- The rim of an upright instrument canister on a small lander, to which a flat lid is screwed.
- Datum: joint plane, z = 0; the canister lies below.
- Canister: 176 mm outside, 166 mm inside, joined gas-tight for good.
- Lid: 196 mm across, with a spigot 165.4 mm across that reaches down 6 mm. Its 24 M3 screws stand on a 186 mm circle and reach 4 mm below the joint.
- Seal: a metal C-ring, 3.2 mm section, 170 mm mean diameter, to be squeezed to 2.5 mm.
- Load: 92 bar outside at 460 °C. In space, about 1 bar inside.
- Three a year.

The flange continues the canister's 166 mm bore, so the lid's spigot centres in it with 0.3 mm all round. A rebate at the bore's edge, 4 mm wide and 2.5 mm deep, holds the C-ring and sets its squeeze.

Outside pressure pushes the lid down with π × 98² × 9.2 = 278 kN. The face outside the rebate, about 6,200 mm², bears it at 45 MPa, about half the yield of titanium grade 2 at 460 °C, which is roughly 100 MPa. The weld to the canister is worse off: the 5 mm wall there takes 224 kN on 2,690 mm², or 83 MPa, along its length, and 9.2 × 88 / 5 = 162 MPa round it. In grade 2 it would give way. So the ring is made of titanium grade 5 (Ti-6Al-4V), which still bears about 400 MPa at that heat. The canister must be of grade 5 too, with the wall still 5 mm thick: its designer is asked for that, and no ring is welded to a canister of grade 2.

In space the gas pulls at each screw with only about 100 N, but squeezing the C-ring takes far more. Order one that seats at no more than 70 N per mm: over its 534 mm that is 37 kN, or 1.6 kN a screw, and a stainless M3 of class 70 yields at 2.3 kN.

At 12 mm thick the ring is deep enough to tap right through. The holes come out 3.5 mm outside the canister's wall, so they open no path into the sealed room and leave no blind ends to clean.

It is turned from a forged ring. The seal faces are ground after welding and the vacuum stress relief usual for grade 5, which would otherwise pull them out of flat, and the holes are drilled and tapped then too.

CAD program (CadQuery, mm):

```python
"""Canister flange of titanium grade 5, drawn upward from its foot on the canister at z = 0; the joint plane is at z = 12."""

import cadquery as cq

SEAL_W, SEAL_H = 4, 2.5  # a rebate that squeezes a plated metal C-ring of 3.2 by 22%
CANISTER_HEAD = (88, 52, 15, 35)
CANISTER_FLANGE_R = 98
CANISTER_FLANGE_T = 12
CANISTER_T = 5
CANISTER_BOLT_R = 93
CANISTER_BOLTS = 24

bore, t = CANISTER_HEAD[0] - CANISTER_T, CANISTER_FLANGE_T
flange = (
    cq.Workplane("XY")
    .circle(CANISTER_FLANGE_R)
    .circle(bore)
    .extrude(t)
    .faces(">Z")
    .workplane(origin=(0, 0, t))
    .circle(bore + SEAL_W)
    .cutBlind(-SEAL_H)
    .faces(">Z")
    .workplane(origin=(0, 0, t))
    .polarArray(CANISTER_BOLT_R, 180 / CANISTER_BOLTS, 360, CANISTER_BOLTS)
    .hole(2 * 1.5)
)

result = flange
```
